Houses a three-stage gear train that wags a toy's tail, and carries its motor. Keep fibres out. 50,000 a year.

Datum: tail pivot axis; z = 0 on three shell posts, z up.
- Posts, 4.8 mm, pilots for 2 mm screws: (-14.6, 4), (-14.6, 20), (26.6, 20).
- Tail pivot pin, 2.5 mm, ends at z = 1.1; its collar's top is at -2.4.
- Crank shaft, 4.4 mm, leaves downward at (0, 7); its gear has a shoulder, 6.4 mm across, with its underside at z = 1.55.
- Gear pins, 1.5 mm, knurled from 2 mm above their lower ends at z = -0.2: (10.2, 7) and (11.97, 17.05). Their gears' undersides are at z = 1.65 and 4.0; wheels are 17.5 mm across.
- Motor, 12 mm with flats 10 mm apart toward y, hangs at (2.12, 19.69), face at z = 0. It goes in from below with its pinion on, 4.7 mm across; then a rib of the shell stands 0.2 mm under it.
- Lid at z = 9.7, screws at (6 ± 14.6, 12 ± 13.7).
- Crank shaft's side load here: 34 N.
- Under the floor the crank sweeps 4.4 mm round its shaft, down to z = -2.9, and the tail's rocker 12.9 mm round the pivot within 45 degrees of the crank shaft, 9.9 mm elsewhere, from z = -3.2 down.
- A cell wall stands at x = -18.7.
- The port board's upper edge, y = 26.8 to 28, stands at z = -0.3; the case's wall over it takes the push of a plug.

All gear centres must come from one piece, so floor, lower bearings and motor seat are a single ABS moulding, parted under its floor. The walls are 1.5 mm.

The crank shaft runs straight in the floor: 34 N / (4.4 x 1.2 mm) = 6.4 MPa, at under two turns a second. The two gear pins run in blind 1.65 mm bores, so no fibre gets in past them. Each boss's top carries its gear with 0.15 mm float. The taller boss is opened to 2.25 mm round the pin's knurl; only the plain end touches. The holes for the crank shaft and the pivot pin go right through the floor, with gaps of 0.1 and 0.08 mm a side. These keep tufts out, but a single fine fibre can get through, so both holes take silicone grease to catch it.

The pivot pin gets a boss that reaches down to z = -2.2. It steadies the pin, and the collar meets it after 0.2 mm if the tail is pushed up.

The motor presses 2.8 mm deep into a pocket with 1.2 mm walls, with a tapered lead-in below. Its flats stop it turning. The press only holds it for handling; the shell's rib keeps it in.

Three ears have collars that fit over the posts and locate the case before the screws go in. The lid's screw bosses are cored from below to keep them thin.

The part in build123d (millimetres):

```python
"""Gear case. The brief's datum lies at (0, -15, 29.5) here; z is up in both."""

import math
from build123d import *

RIB = 1
DRAFT, RIB_DRAFT = 1, 0.6
PILOT_D = 1.6
CLEAR_D = 2.3
BOSS_D = 4.8
GRIP = 6
WAG_Y = -15
CRANK_DISTANCE = 7
MODULE = 0.4
PINION_TEETH = 9
WHEEL_TEETH = 42
CENTRES = MODULE * (PINION_TEETH + WHEEL_TEETH) / 2
TRAIN_ANGLES = (0, 80, 165)  # from the crank gear to each next axis
PINION_T = 2.6
GEAR_STEP = 2.35
GEAR_PIN_D = 1.5
ROCKER_PIN_D = 2.5
RUN, PLAY, LEAD_IN = 0.15, 0.25, 0.3  # play of steel in a moulding and of two mouldings; the holes' chamfer
PRESS = 0.05
CASE_AT, CASE_SIZE, CASE_WALL, SEAT_WALL = (6, -3), (34.4, 32.6), 1.5, 1.2
CASE_Z, LID_Z = 29.5, 39.2
CASE_FLOOR, LID_TOP = CASE_Z + CASE_WALL, LID_Z + CASE_WALL
CASE_SCREWS = [(CASE_AT[0] + x, CASE_AT[1] + y) for x in (-14.6, 14.6) for y in (-13.7, 13.7)]
CASE_MOUNTS = [(CASE_AT[0] + side * 20.6, CASE_AT[1] + row * 8) for side, row in ((-1, -1), (-1, 1), (1, 1))]
GEAR_Z, GEAR_PIN_Z = CASE_FLOOR + 0.4, CASE_Z - 0.2  # underside of the crank gear's wheel; each wheel before it lies a step higher
MOTOR_D = 12
MOTOR_FLATS = 10
MOTOR_POCKET, MOTOR_SEAT = 6, 2.8
END_FLOAT = 0.15  # of each gear, up and down
HUB_D = 4.4
ROCKER_Z = 23.9
ROCKER_T = 2.4
PIN_COLLAR_H = 0.8
PIN_COLLAR_Z = ROCKER_Z + ROCKER_T


def polar(radius, angle):
    return Vector(radius * math.cos(math.radians(angle)), radius * math.sin(math.radians(angle)))


WAG_AT = Vector(0, WAG_Y)
CRANK_AT = WAG_AT + Vector(0, CRANK_DISTANCE)
GEAR_2_AT = CRANK_AT + polar(CENTRES, TRAIN_ANGLES[0])
GEAR_1_AT = GEAR_2_AT + polar(CENTRES, TRAIN_ANGLES[1])
MOTOR_AT = GEAR_1_AT + polar(CENTRES, TRAIN_ANGLES[2])
HANGING = (Align.CENTER, Align.CENTER, Align.MAX)


def post(at, d, tip, root, draft=DRAFT):
    """A round boss or core pin along z, d across at its tip and drafted toward its root."""
    x, y = tuple(at)[:2]
    plane, height = Plane((x, y, tip), z_dir=(0, 0, root - tip)), abs(root - tip)
    if not draft:
        return Solid.make_cylinder(d / 2, height, plane)
    return Solid.make_cone(d / 2, d / 2 + height * math.tan(math.radians(draft)), height, plane)


def rib(x, y, tip, root, corner=0, draft=RIB_DRAFT):
    """A wall or pad along z between two values of x and y at its tip, drafted toward its root."""
    grow = abs(root - tip) * math.tan(math.radians(draft))
    with BuildSketch(Plane((sum(x) / 2, sum(y) / 2, root))) as foot:
        size = abs(x[1] - x[0]) + 2 * grow, abs(y[1] - y[0]) + 2 * grow
        RectangleRounded(*size, corner + grow) if corner else Rectangle(*size)
    face = foot.sketch.face()
    return Solid.extrude_taper(face if tip > root else -face, (0, 0, tip - root), draft)


def lead_in(at, d, mouth, way):
    """The chamfer at the mouth of a hole that runs up (1) or down (-1) from there."""
    return post(at, d, mouth + way * LEAD_IN, mouth, 45)


def span(middle, size):
    return middle - size / 2, middle + size / 2


def double_flat(d, flats, shift=0):
    """A round with two flats that face along x."""
    with BuildSketch() as section:
        Circle(d / 2)
        with Locations((shift, 0)):
            Rectangle(flats, d + 1, mode=Mode.INTERSECT)
    return section.sketch


def case_outline(inset=0):
    return span(CASE_AT[0], CASE_SIZE[0] - 2 * inset), span(CASE_AT[1], CASE_SIZE[1] - 2 * inset)


def gear_case_cores():
    """The screw bosses are cored from below, up to their pilot holes."""
    return [post(at, 2.2, LID_TOP - GRIP - 0.8, CASE_Z) for at in CASE_SCREWS]


pin_floor, pin_stop = GEAR_PIN_Z - 0.4, PIN_COLLAR_Z + PIN_COLLAR_H + 0.2  # the tail pivot pin's collar meets its boss when the tail is pushed up
thrust_faces = [(at, GEAR_Z + step * GEAR_STEP - PINION_T - END_FLOAT) for at, step in ((GEAR_1_AT, 2), (GEAR_2_AT, 1))]
with BuildPart() as case:
    add(rib(*case_outline(), LID_Z, CASE_Z, 2.6))
    add(rib(*case_outline(CASE_WALL), CASE_FLOOR, LID_Z, 1.1), mode=Mode.SUBTRACT)
    add([post(at, BOSS_D - 0.3, LID_Z, CASE_Z) for at in CASE_SCREWS])
    for x, y in CASE_MOUNTS:  # ears, with collars that locate on the shell's posts
        with BuildSketch(Plane.XY.offset(CASE_Z)):
            with Locations((x, y)):
                Circle(BOSS_D / 2 + SEAT_WALL)
                Rectangle(3.6, BOSS_D + 2 * SEAT_WALL, align=(Align.MIN if x < 0 else Align.MAX, Align.CENTER))
        extrude(amount=CASE_WALL)
        with Locations((x, y, CASE_Z)):
            Cylinder(BOSS_D / 2 + SEAT_WALL, 1.5, align=HANGING)
            Cylinder((BOSS_D + PLAY) / 2, 1.5, align=HANGING, mode=Mode.SUBTRACT)
            Hole(CLEAR_D / 2)
    with BuildSketch(Plane.XY.offset(CASE_Z)):  # the motor's pocket
        with Locations(MOTOR_AT):
            add(double_flat(MOTOR_D + 2 * SEAT_WALL, MOTOR_FLATS + 2 * SEAT_WALL), rotation=90)
    extrude(amount=-MOTOR_POCKET, taper=DRAFT)
    seat = Pos(MOTOR_AT.X, MOTOR_AT.Y, CASE_Z - MOTOR_SEAT) * Rot(0, 0, 90) * double_flat(MOTOR_D - PRESS, MOTOR_FLATS - PRESS)
    extrude(seat, MOTOR_SEAT, mode=Mode.SUBTRACT)
    extrude(seat, MOTOR_SEAT - MOTOR_POCKET, taper=-2, mode=Mode.SUBTRACT)  # lead-in
    for at, top in thrust_faces:
        add([post(at, GEAR_PIN_D + 2 * SEAT_WALL, pin_floor - 1.1, CASE_Z, 0), post(at, GEAR_PIN_D + 2 * SEAT_WALL, top, CASE_Z)])
        add([post(at, GEAR_PIN_D + RUN, pin_floor, top, 0), lead_in(at, GEAR_PIN_D + RUN, CASE_FLOOR, -1)], mode=Mode.SUBTRACT)
    add(post(GEAR_1_AT, GEAR_PIN_D + RUN + 2 * LEAD_IN, CASE_FLOOR, LID_Z, 0), mode=Mode.SUBTRACT)  # the tall boss clears the pin's knurl; only the plain end runs
    add(post(WAG_AT, ROCKER_PIN_D + 2 * RIB + RUN, pin_stop, CASE_Z, 0))
    for at, d in ((WAG_AT, ROCKER_PIN_D + RUN), (CRANK_AT, HUB_D + 0.2), (MOTOR_AT, 5.2)):
        add(post(at, d, pin_stop, CASE_FLOOR, 0), mode=Mode.SUBTRACT)
    add([lead_in(WAG_AT, ROCKER_PIN_D + RUN, pin_stop, 1), lead_in(CRANK_AT, HUB_D + 0.2, CASE_FLOOR, -1)], mode=Mode.SUBTRACT)
    add([lead_in(at, PILOT_D, LID_Z, -1) for at in CASE_SCREWS], mode=Mode.SUBTRACT)
    add([post(at, PILOT_D - 0.05, LID_TOP - GRIP - 0.8, LID_Z, RIB_DRAFT) for at in CASE_SCREWS] + gear_case_cores(), mode=Mode.SUBTRACT)

result = case.part
```
